Hot-melt glue holds a distance sensor by its lower edge, and this piece contains the glue and joins the sensor to a servo's horn. The sensor's board is 45 mm long and 1.6 mm thick; its edge stands 14 mm above the horn's top face. Its round cans begin 1.6 mm higher. Take the board's centre as datum, x to the right and y to the rear. The horn's arms are 1.5 mm thick and have 1.8 mm holes at (2, 8.5) and (2, -10.5). A strip 8 mm wide and 3.5 mm thick lies across the horn between them, under this piece. The servo can twist with 0.16 N m. The head must come off again without heat. 3,000 a year.

A cup that is open at the top holds the glue, which is heaped 1 mm over the rim, and the board's edge stands in this heap whatever the board's exact thickness. ABS takes hot melt well, and a simple mould pays at this number.

The cup is 10.5 mm high, which with the 3.5 mm strip puts its rim level with the board's edge, below the cans. It is 30.5 mm across, with 1.4 mm walls and 2° of draft.

Two posts, 4 mm in diameter and 3.5 mm long, stand on the horn beside the strip. Each has a 1.3 mm pilot hole, 4 mm deep, for a 1.6 mm tapping screw from below, so the head unscrews cold. The full twist puts 160 / 19 = 8.4 N on each post, or 8.4 × 3.5 / 6.8 mm³ = 4.3 MPa at its root, where a 0.4 mm blend softens the corner. The pilot leaves 0.9 mm of floor, so no glue runs in. There are 24 shallow panels round the outside.

CAD program (FreeCAD, mm):

```python
"""Cap. The origin is under the cup's closed end, 20.5 mm below the board's centre."""

import math
import FreeCAD as App
import Part
from FreeCAD import Vector

DRAFT, BORE_DRAFT = 1, 0.6
HORN_HOLES = (5.5, 7.5, 9.5)
HEAD_SCREW = (1.6, 5)
STRIP_T = 3.5
CAP_AT = (-2, 1)
CAP_POSTS = [(-CAP_AT[0], side * HORN_HOLES[-1] - CAP_AT[1]) for side in (1, -1)]  # stand on the horn, on each side of the strip
POST_D, POST_PILOT, POST_BLEND = 4, (1.3, 4), 0.4
CAP_D, CAP_H, CAP_WALL, CAP_EDGE, CAP_DRAFT = 30.5, 10.5, 1.4, 1.5, 2
FLUTES, FLUTE_W, FLUTE_DEEP, FLUTE_FLANK, FLUTE_BAND = 24, 2.4, 0.35, 45, 1.5


def slope(degrees):
    return math.tan(math.radians(degrees))


def core_pin(diameter, depth, base):
    """A moulded hole along +z that has this diameter at its floor and widens toward its base."""
    return Part.makeCone(diameter / 2 + depth * slope(BORE_DRAFT), diameter / 2, depth, base)


def cap_body(inset):
    radius, height = CAP_D / 2 - inset, CAP_H - inset
    body = Part.makeCone(radius - height * slope(CAP_DRAFT), radius, height, Vector(0, 0, inset))
    edges = [e for e in body.Edges if abs(e.CenterOfMass.z - inset) < 0.01]
    return body.makeFillet(max(CAP_EDGE - inset, 0.7), edges)


def flute_profile(out):
    """The flute's outline at this distance outside its floor."""
    floor, height = CAP_D / 2 - CAP_H * slope(CAP_DRAFT) - FLUTE_DEEP, CAP_H - FLUTE_BAND
    up = Vector(slope(CAP_DRAFT), 0, 1).normalize()
    normal = Vector(1, 0, -slope(CAP_DRAFT)).normalize()
    grow = out * slope(FLUTE_FLANK)
    side = FLUTE_W / 2 + grow / math.cos(math.radians(DRAFT))
    low = side + (height + grow) * slope(DRAFT)
    high = side - grow * slope(DRAFT)
    corners = [(-low, -grow), (low, -grow), (high, height + grow), (-high, height + grow)]
    points = [Vector(floor, 0, 0) + Vector(0, x, 0) + up * y + normal * out for x, y in corners]
    return Part.makePolygon(points + points[:1])


def make_cap():
    # a flat panel, which widens toward the closed end
    flute = Part.makeLoft([flute_profile(0), flute_profile(2 * FLUTE_DEEP)], True, True)
    cap = cap_body(0).cut(cap_body(CAP_WALL))
    cap = cap.cut([flute.rotated(Vector(0, 0, 0), Vector(0, 0, 1), (i + 0.5) * 360 / FLUTES) for i in range(FLUTES)])

    feet = [Vector(x, y, -STRIP_T) for x, y in CAP_POSTS]
    cap = cap.fuse([Part.makeCone(POST_D / 2, POST_D / 2 + STRIP_T * slope(DRAFT), STRIP_T, foot) for foot in feet])
    edges = [e for e in cap.Edges
             if isinstance(e.Curve, Part.Circle) and abs(e.CenterOfMass.z) < 0.01 and e.Curve.Radius < POST_D]
    cap = cap.makeFillet(POST_BLEND, edges)

    for foot in feet:
        cap = cap.cut(core_pin(*POST_PILOT, foot))
        cap = cap.cut(Part.makeCone(HEAD_SCREW[0] / 2 + 0.2, POST_PILOT[0] / 2, 0.35, foot))  # lead-in
    return cap


result = make_cap()
Part.show(result)
```
